- Job: hold the removable handle of a hand pump and pass its push to the lever below.
- Handle: tube, 22 mm outside, pushed in by hand. Its inner end has two opposite slots, 6 mm wide and 10 deep. It must stop at the same depth each time and not turn.
- Stop: a 4 x 28 mm spring pin is available.
- Lever: a folded steel piece with a flat back, 22 mm wide and 71 long. This part lies along it, starting 21 mm from the back's rear end.
- Load: 400 N on the grip, 386 mm beyond this part's mouth, up or down.
- Oil splashes, frequent insertion.
- Quantity: 3,000 a year.

A plain tube does the whole job: S355, 28 mm outside with a 2.5 mm wall. The 23 mm bore gives the 22 mm handle 0.5 mm a side, loose enough to push in with oily hands.

At 75 mm long it takes 73 mm of handle. The mouth then carries 400 N x (386 + 73) / 73 = 2.5 kN. The last 25 mm overhang the lever, so the tube bends under 2.5 kN x 25 mm / 1.17 cm³ = 53 MPa, which is low for S355.

A 4 mm hole goes through both walls 10 mm from the rear end. The spring pin driven through it is as long as the tube is wide. The handle's slots run onto it, which sets the depth and stops the handle from turning, but for 1 mm of play on each side of the pin.

The tube is sawn, drilled, welded along the lever's back and painted with it.

The model, in CadQuery:

```python
"""Socket."""

import cadquery as cq

CROSS_PIN = (4, 28)
SOCKET_D, SOCKET_WALL, SOCKET_LENGTH, SOCKET_STOP = 28, 2.5, 75, 10

tube = (
    cq.Workplane("XY")
    .circle(SOCKET_D / 2)
    .circle(SOCKET_D / 2 - SOCKET_WALL)
    .extrude(SOCKET_LENGTH)
)

# A hole along y through both walls
pin_hole = (
    cq.Workplane("XZ", origin=(0, 0, SOCKET_STOP))
    .circle(CROSS_PIN[0] / 2)
    .extrude(SOCKET_D, both=True)
)

result = tube.cut(pin_hole)
```
